- Sloping front cover of a sweeper, over its computer. A mechanic lifts it off by hand, without tools. 300 a year.
- Datum: x from the machine's middle, y ahead of the rear axle, z above the floor.
- Outer surface, given: the nose curves back from y 1,275 at z 380 on a radius of 830, and 2,000 across; it blends into roof and flanks.
- Lower edge: 1 mm above a plane through y 404, z 884 that falls 23.5° forward.
- Rear edge: y 678, facing a roof that ends at y 674. Both lie on a rubber strip 40 wide.
- Frame: four ball studs, under x ±190, y 900 and 1,090.
- It carries an 18 mm camera in each flank at y 1,014, z 718; three 20 mm lamps round each front corner, 30 mm above the lower edge; and a twin camera housing whose leads enter at x ±30, z 912.
- Bonded outside along its lower edge: amber lenses over the lamps, and strips 2 mm thick. The flank strips run on over the roof, back to y 408, and reclosable tape holds their tails there. The leads of cameras and lamps end in two plugs under the hood.

Someone lifts this cover at every visit to the computer, so it should be light and in one piece. I form it from ABS, with a finished wall of 4 mm; one forming tool is affordable at this volume where a mould isn't. The hood's surface is nearly one and a half times its outline, so the sheet must start at about 6 mm: one of 4 mm would thin to about 2.7 mm on average.

The lower edge runs round both flanks and the front in a single tilted plane. Formed and trimmed square to that plane, the hood has no undercut. Once the strips' tails are peeled off the roof, and after a short upright pull off the studs, it also leaves in that direction, without catching its neighbours. Its leads need enough slack for a hand to reach under the raised hood and undo their two plugs before it's carried away.

There are no screw holes. Four posts bonded inside carry sockets for the ball studs, and the plain rear edge rests on the rubber strip, 4 mm from the roof.

Cameras and lamps push in from outside or inside through round holes of their own size, 18 and 20 mm. The twin camera housing is bonded on, so the hood needs only two 14 mm holes for its leads.

The model, in build123d:

```python
"""Hood, in a frame of its own: the origin lies at the machine's x 0, y 404, z 885, y runs forward down the slope, and z stands square to the plane of the lower edge."""

import math
from functools import cache
from build123d import *

CUT = Mode.SUBTRACT
KEEP = Mode.INTERSECT
DOWN = (Align.CENTER, Align.CENTER, Align.MAX)
X, Y, Z = Vector(1, 0, 0), Vector(0, 1, 0), Vector(0, 0, 1)
SIDES = (1, -1)
FLANK_X, FLANK_Y, FLANK_Z, FLANK_RZ, FLANK_RY, FLANK_BLEND = 462, 250, 310, (1980, 3600), 5900, 54
NOSE_Y, NOSE_Z, NOSE_RZ, NOSE_RX, NOSE_BLEND = 1275, 380, (830, 2400), 2000, 62
TAIL_Y, TAIL_Z, TAIL_RZ, TAIL_RX, TAIL_BLEND = -319, 450, (1400, 20000), 6600, 27
ROOF_Z, ROOF_Y, ROOF_RY, ROOF_RX, ROOF_BLEND = 1040, 370, (3300, 6400), 2000, 28
ARCH_Y, ARCH_Z, ARCH_R, ARCH_LIP, ARCH_DIP = 12, 150, 178, 85, 11
FENDER_R, FENDER_RUN, FENDER_RISE = 660, 80, 4
TUCK, TUCK_Z, TUCK_Y, TUCK_RUN = 16, 290, 990, 100  # the nose tucks in along its foot
BROW_Y, BROW_Z, BROW_SIZE, BROW_RISE = -194, 996, (60, 36), 9  # swelling round the rear camera
GRIP_Y, GRIP_SIZE, GRIP_DIP = -35, (32, 26), 7  # the service lid lifts straight off by a knob that stands in this dip
WALL = 4
SEAM = 2
TAIL_SEAM = -165
HOOD_SEAM = 676
LAMP_SEAM = 1042
PEAK = (404, 884)  # top cover, roof, belt and side panel meet here
BELT_SLOPE = 23.5
BELT_WIDTH = 62
LAP = 14  # the rear edge's outline starts twice this far under the sloping seam
HOOD_EYE = (1014, 718)
EYE_D = 18
LAMP_D = 20
LEAD_D = 14
CORNER_LAMPS = (25, 38, 51)
POD_EYES = 30
POD_EYE_Z = 912


def facing(point, way, across=None):
    """The place at a point whose z axis runs along a way."""
    return Plane(origin=point, z_dir=way, x_dir=across).location


def end_plane(y):
    """Sketch plane (x, z) at y; it faces the rear."""
    return Plane.XZ.offset(-y)


def drill(places, d, depth=12, above=None):
    """Holes along -z of each place, in the piece that is being built."""
    above = depth if above is None else above
    with Locations(*(place * Pos(0, 0, above) for place in places)):
        Cylinder(d / 2, depth + above, align=DOWN, mode=CUT)


def crown(offset, radius):
    ahead, behind = radius if isinstance(radius, tuple) else (radius, radius)
    return offset * offset / (2 * (ahead if offset > 0 else behind))


def ramp(t):
    t = min(max(t, 0), 1)
    return t * t * t * (10 - 15 * t + 6 * t * t)


def outside(x, y, z):
    """Positive outside the body, negative inside, and nought on its surface."""
    arch = ARCH_DIP * ramp((ARCH_R + ARCH_LIP - math.hypot(y - ARCH_Y, max(z - ARCH_Z, 0))) / (1.4 * ARCH_LIP)) * ramp((y - TAIL_SEAM + ARCH_LIP - 20) / 200)
    fender = FENDER_RISE * ramp((FENDER_R - math.hypot(y, z)) / FENDER_RUN) * ramp((y - FLANK_Y + FENDER_RUN) / FLANK_Y)
    tuck = TUCK * ramp((TUCK_Z - z) / TUCK_RUN) * ramp((y - TUCK_Y) / TUCK_RUN)
    flank = FLANK_X - crown(z - FLANK_Z, FLANK_RZ) - crown(y - FLANK_Y, FLANK_RY) - arch + fender - tuck
    nose = NOSE_Y - crown(z - NOSE_Z, NOSE_RZ) - crown(x, NOSE_RX) - tuck
    tail = TAIL_Y + crown(z - TAIL_Z, TAIL_RZ) + crown(x, TAIL_RX)
    roof = ROOF_Z - crown(y - ROOF_Y, ROOF_RY) - crown(x, ROOF_RX) - GRIP_DIP * math.exp(-(x / GRIP_SIZE[0]) ** 2 - ((y - GRIP_Y) / GRIP_SIZE[1]) ** 2)
    brow = BROW_RISE * math.exp(-(x / BROW_SIZE[0]) ** 2 - ((y - BROW_Y) ** 2 + (z - BROW_Z) ** 2) / BROW_SIZE[1] ** 2)
    beyond = ((x - flank) / FLANK_BLEND, (-x - flank) / FLANK_BLEND, (y - nose) / NOSE_BLEND, (tail - y) / TAIL_BLEND, (z - roof) / ROOF_BLEND)
    return ROOF_BLEND * math.log(sum(map(math.exp, beyond))) - brow


def normal(x, y, z, step=0.01):
    here = outside(x, y, z)
    slope = (outside(x + step, y, z) - here, outside(x, y + step, z) - here, outside(x, y, z + step) - here)
    size = math.hypot(*slope)
    return [s / size for s in slope]


def onto(start, way, depth=0, run=0):
    """Where a line from inside the body comes to lie at a depth under its surface."""
    start, way, levels = tuple(start), tuple(way), [depth] if run else dict.fromkeys((0, depth))

    def miss(run, depth):
        point = [s + w * run for s, w in zip(start, way)]
        return outside(*([p + depth * n for p, n in zip(point, normal(*point))] if depth else point))

    while run % 60 == 0 and miss(run, 0) < 0:
        run += 60
    for level in levels:
        last, last_miss = run - 5, miss(run - 5, level)
        while abs(now := miss(run, level)) > 1e-4:
            last, last_miss, run = run, now, run - now * (run - last) / (now - last_miss)
    return Vector(start) + Vector(way) * run


def seat(start, way, depth=0):
    """The place on the surface that a line meets, sunk to a depth, with z pointing out."""
    point = onto(start, way)
    out = Vector(*normal(*point))
    return facing(point - out * depth, out)


def flank_seat(spot, side=1, depth=0):
    return seat((0, *spot), X * side, depth)


REGIONS = {"flank": ((-250, 420, 500), Z, X, (-54, 49), (-43, 45), 78, 57), "front": ((0, 560, 470), X, Y, (-30, 104), (-86, 86), 46, 61),
           "top": ((0, 150, 540), X, Z, (-68, 62), (-80, 80), 66, 81), "tail": ((0, 330, 520), X, -Y, (-52, 44), (-72, 72), 44, 101)}


@cache
def sections(region, depth):
    """The middle and the curve of each section of a region, at a depth under the surface."""
    pivot, axis, middle, fan, span, count, points = REGIONS[region]
    turns, found = [math.radians(span[0] + (span[1] - span[0]) * i / (points - 1)) for i in range(points)], []
    for k in range(count):
        out = middle.rotate(Axis((0, 0, 0), axis), fan[0] + (fan[1] - fan[0]) * k / (count - 1))
        hub, spots, runs = Vector(pivot) + out * 60, [], [0, 0]
        for t in turns:
            spots.append(onto(hub, [u * math.cos(t) + v * math.sin(t) for u, v in zip(out, axis)], depth, runs[-2] and 2 * runs[-1] - runs[-2]))
            runs.append(math.dist(hub, spots[-1]))
        found.append((hub, Edge.make_spline(spots, parameters=list(range(points)))))
    return found


@cache
def skin(region, top, bottom):
    """The layer of a region between two depths."""
    pairs = zip(sections(region, top), sections(region, bottom))
    return Solid.make_loft([Wire([a, Edge.make_line(a @ 1, b @ 1), b, Edge.make_line(b @ 0, a @ 0)]) for (_, a), (_, b) in pairs])


def panel(region, shape, view, top=0, bottom=WALL):
    """The part of the skin that lies within an outline, beyond the plane that this is drawn on."""
    with BuildPart() as cut:
        with BuildSketch(view):
            add(shape)
        extrude(amount=700)
        add(skin(region, top, bottom), mode=KEEP)
    return cut.part


def belt_z(y, up=0):
    """Height of the sloping seam that runs round the front, or of a line above it."""
    return PEAK[1] - (y - PEAK[0]) * math.tan(math.radians(BELT_SLOPE)) + up / math.cos(math.radians(BELT_SLOPE))


def belt_plane(up=0, y=PEAK[0]):
    return Plane(origin=(0, y, belt_z(y, up)), x_dir=X, z_dir=Z.rotate(Axis.X, -BELT_SLOPE))


def rim(plane, first, last, count):
    """Points of the seam that a plane makes on the body, between two angles."""
    return [onto(plane.origin, plane.x_dir.rotate(Axis((0, 0, 0), plane.z_dir), first + (last - first) * k / (count - 1))) for k in range(count)]


def seen(view, *seams):
    """The outline that seams (runs of arcs through three, five, seven ... points) and single corners make in a view."""
    runs = [[Vector(*tuple(view.to_local_coords(Vector(p)))[:2]) for p in seam] for seam in seams]
    arcs = [Edge.make_three_point_arc(*run[k:k + 3]) for run in runs for k in range(0, len(run) - 2, 2)]
    face = Face(Wire(arcs + [Edge.make_line(a[-1], b[0]) for a, b in zip(runs, runs[1:] + runs[:1])]))
    return face if face.normal_at().Z > 0 else -face


BELT_VIEW = belt_plane(SEAM / 2)


def laid(part, view):
    """A cover that lies aslant, in the frame of its own view."""
    with BuildPart() as own:
        add(view.location.inverse() * part)
    return own.part


def hood_seam(y):
    """Where hood and roof meet, from the right flank over the crown to the left."""
    return rim(end_plane(y).shift_origin((0, y, belt_z(y) - 2 * LAP)), 0, 180, 21)


def corner_lamp_seats():
    middle = belt_plane(BELT_WIDTH / 2, LAMP_SEAM - 120)
    return [seat(middle.origin, X * side * math.cos(math.radians(a)) + middle.y_dir * math.sin(math.radians(a))) for side in SIDES for a in CORNER_LAMPS]


with BuildPart() as hood:
    add(panel("front", seen(BELT_VIEW, hood_seam(HOOD_SEAM + SEAM), *([(x, NOSE_Y + 100, belt_z(NOSE_Y + 100))] for x in (-FLANK_X, FLANK_X))), BELT_VIEW))
    drill([flank_seat(HOOD_EYE, side) for side in SIDES], EYE_D)
    drill(corner_lamp_seats(), LAMP_D)
    drill([seat((side * POD_EYES, HOOD_SEAM, POD_EYE_Z), Y) for side in SIDES], LEAD_D)

result = laid(hood.part, BELT_VIEW)
```
